Inside the rear cover of a robot joint, power and data leads come up a central tube of 16 mm bore and plug into a round circuit board. They need something to be tied to, so that the twisting of the joint never pulls at the plugs. It is held between hexagon pillars, 5.5 mm across flats with M3 studs, on a 64 mm circle at 60°, 180° and 300°, 20 mm above the board. A finger must reach the plugs past it, mostly at radius 22 to 31 mm, and thin PTFE wires will lie against its edges for years. Three go into each arm, 2,400 a year.

Access and tying pull in opposite directions, so the bracket is only a ring on three spokes. The ring is 24 mm inside and 36 mm outside. Leads rise through it with room to spare, and a tie wraps its 6 mm width. The spokes are 5 mm wide, which leaves the space above the plugs open and gives a further place for a tie.

Each spoke ends in an 8 mm eye with a 3.4 mm hole. The eye covers the pillar's full hexagon, so the pillars clamp it flat and it needs no screws of its own.

The load is only a tug on a lead, so 1.5 mm of 5052 sheet is enough. It is cut by laser and left flat. Tumbling rounds the cut edges and powder coating covers them, because a sharp edge would wear through PTFE.

The part in OpenSCAD (millimetres):

```openscad
// Arm cable bracket.

$fn = 96;

CLEARANCE = 3.4;
POST_ANGLES = [60, 180, 300];
BRACKET_T = 1.5;
BRACKET_LEG = 5;

post = 3;
post_circle = 32;
bracket = [12, 18];

module posts() {
    for (angle = POST_ANGLES)
        rotate(angle)
            translate([post_circle, 0])
                children();
}

module bracket_profile() {
    difference() {
        union() {
            circle(r = bracket[1]);
            for (angle = POST_ANGLES)
                rotate(angle)
                    translate([0, -BRACKET_LEG / 2])
                        square([post_circle, BRACKET_LEG]);
            posts() circle(r = post + 1);
        }
        posts() circle(d = CLEARANCE);
        circle(r = bracket[0]);
    }
}

linear_extrude(height = BRACKET_T)
    bracket_profile();
```
